Design a robot joint's motor shaft: it takes 1.7 N m lasting, 2.6 peak, from magnets to a gear's cam at 3,000 rpm. Measure from the cam's rear face, positive toward the brake.

- Cam: 32 bore, 5 thick, four M3 screws on a 38 circle.
- Inside the front: a 26 x 5 bearing ring at -6 to -1, bonded, and a 23 mm seal at 0 to 3. A 17 mm tube passes right through.
- Grease seal on a 45 mm land: 0.5 to 4.5.
- Front bearing 30x37x4: 5.5 to 9.5, floating in its housing on a wave spring.
- Magnet rotor, 28 bore: 16 to 41.
- Rear bearing 25x37x7: 45.5 to 52.5; it must locate the shaft both ways.
- Brake disc: 56.1 to 66.8, bore 24 with flats 22.56 apart from 57.1 on, 2 N m.
- Encoder disc, 21 bore: 67 to 72, held by a set screw.

Yearly need: 2,400.

From the 45 mm seal land rearward every seat steps down, so front and rear bearings, magnets, brake and encoder go on from the tail without crossing a larger diameter. I turn it from 42CrMo4, which hardens at the 45 mm seal land. That land and the bearing seats are then ground.

A 31.98 nose centres the cam, and the 5 mm thick flange behind it takes the four M3 threads right through. The nose is hollow, with a 26.03 pocket for the bonded bearing ring. Behind the inner seal the bore is 18, leaving 0.5 mm round the tube.

The rear bearing sits between a shoulder at 45.5 and a snap ring in a groove at 52.5; the front one may float. The magnets are bonded on a 27.96 seat. Two flats 22.5 apart drive the brake disc. Stress is small: 2 N m of braking in the 24.2 mm groove gives about 1 MPa. The shaft is 77 mm long.

The model, in FreeCAD:

```python
"""Large rotor shaft. The cam's rear face lies at z = 45.5, and z rises toward the brake."""

import math

import FreeCAD as App
import Part
from FreeCAD import Vector

PLAY = 0.04
SEAT = 0.01
BOND = 0.03
LEAD_IN, EDGE, GAP = 0.5, 0.3, 0.5
BEARINGS = {"6706": (30, 37, 4), "6805": (25, 37, 7), "6803": (17, 26, 5)}

gear_l = 46
nose_d, hub_d, hub_t, hub_pcd = 32, 45, 5, 38  # rotor shaft
rotor_seat, snap_d, tail_d, flats, disc_seat = 28, 24.2, 24, 22.5, 21
tube_d, inner_seal = 17, (17, 23, 3)  # hollow shaft and bearings
front_bearing, rear_bearing, inner_bearing = "6706", "6805", "6803"
plate_z, m = 98, 3  # support and plate
stack_z = 61.5  # motor
brake_t = 14  # brake and encoders

DISC_T = 1
DISC_H = 5
SNAP_T = 1.2
COLLAR_L = 3.6

hub_z = gear_l - GAP
nose_z = hub_z - BEARINGS[inner_bearing][2] - 1
front_z = hub_z + hub_t + GAP
wave_z = front_z + BEARINGS[front_bearing][2]
rear_z = plate_z - BEARINGS[rear_bearing][2]
tail_z = plate_z + COLLAR_L
brake_end = plate_z + brake_t
disc_z = brake_end + DISC_H + GAP


def half_section(points):
    """Half the section of a round piece, from corners (diameter, z); a third size is a chamfer."""
    corners = [Vector(p[0] / 2, 0, p[1]) for p in points]
    outline = []
    for i, p in enumerate(points):
        corner = corners[i]
        if len(p) == 3:
            for neighbour in (corners[i - 1], corners[(i + 1) % len(corners)]):
                outline.append(corner + (neighbour - corner).normalize() * p[2])
        else:
            outline.append(corner)
    return Part.Face(Part.makePolygon(outline + [outline[0]]))


def around(r, angle, z=0):
    return Vector(r * math.cos(math.radians(angle)), r * math.sin(math.radians(angle)), z)


def shaft_flats(across, d, z, length):
    """The two blocks that take flats off the shaft, from z up."""
    return [Part.makeBox(d, 4, length, Vector(-d / 2, y, z)) for y in (across / 2, -across / 2 - 4)]


stock = 0

(_, pocket, deep), front, (_, seal_d, seal_l) = BEARINGS[inner_bearing], BEARINGS[front_bearing][0], inner_seal
bore, end, nose, rotor_d, hub_end = tube_d + 1, disc_z - DISC_T, nose_d - 0.02 + stock, rotor_seat - PLAY, hub_z + hub_t
land, front_seat, rear_seat = hub_d + stock, front + SEAT + stock, BEARINGS[rear_bearing][0] + SEAT + stock
snap_end = plate_z + SNAP_T + PLAY

piece = half_section([
    (pocket + BOND, nose_z, EDGE), (nose, nose_z, EDGE), (nose, hub_z), (land, hub_z, EDGE + stock / 2), (land, hub_end, LEAD_IN + stock / 2),
    (front + 2, hub_end), (front + 2, front_z), (front_seat, front_z), (front_seat, wave_z), (front - 0.2, wave_z + 1),
    (front - 0.2, stack_z), (rotor_d, stack_z), (rotor_d, rear_z), (rear_seat, rear_z),
    (rear_seat, plate_z), (snap_d, plate_z), (snap_d, snap_end), (rear_seat, snap_end),
    (rear_seat, tail_z - EDGE), (tail_d - PLAY, tail_z),
    (tail_d - PLAY, brake_end), (disc_seat - PLAY, brake_end), (disc_seat - PLAY, end, EDGE), (bore, end), (bore, hub_z + seal_l),
    (seal_d, hub_z + seal_l), (seal_d, nose_z + deep, EDGE), (pocket + BOND, nose_z + deep),
]).revolve(Vector(0, 0, 0), Vector(0, 0, 1), 360)

cutters = shaft_flats(flats, tail_d, tail_z + GAP, brake_t)  # they drive the brake disc
# cam threads
cutters += [Part.makeCylinder(m / 2, hub_t + 2, around(hub_pcd / 2, 45 + 90 * k, hub_z - 1)) for k in range(4)]

result = piece.cut(cutters)
Part.show(result)
```
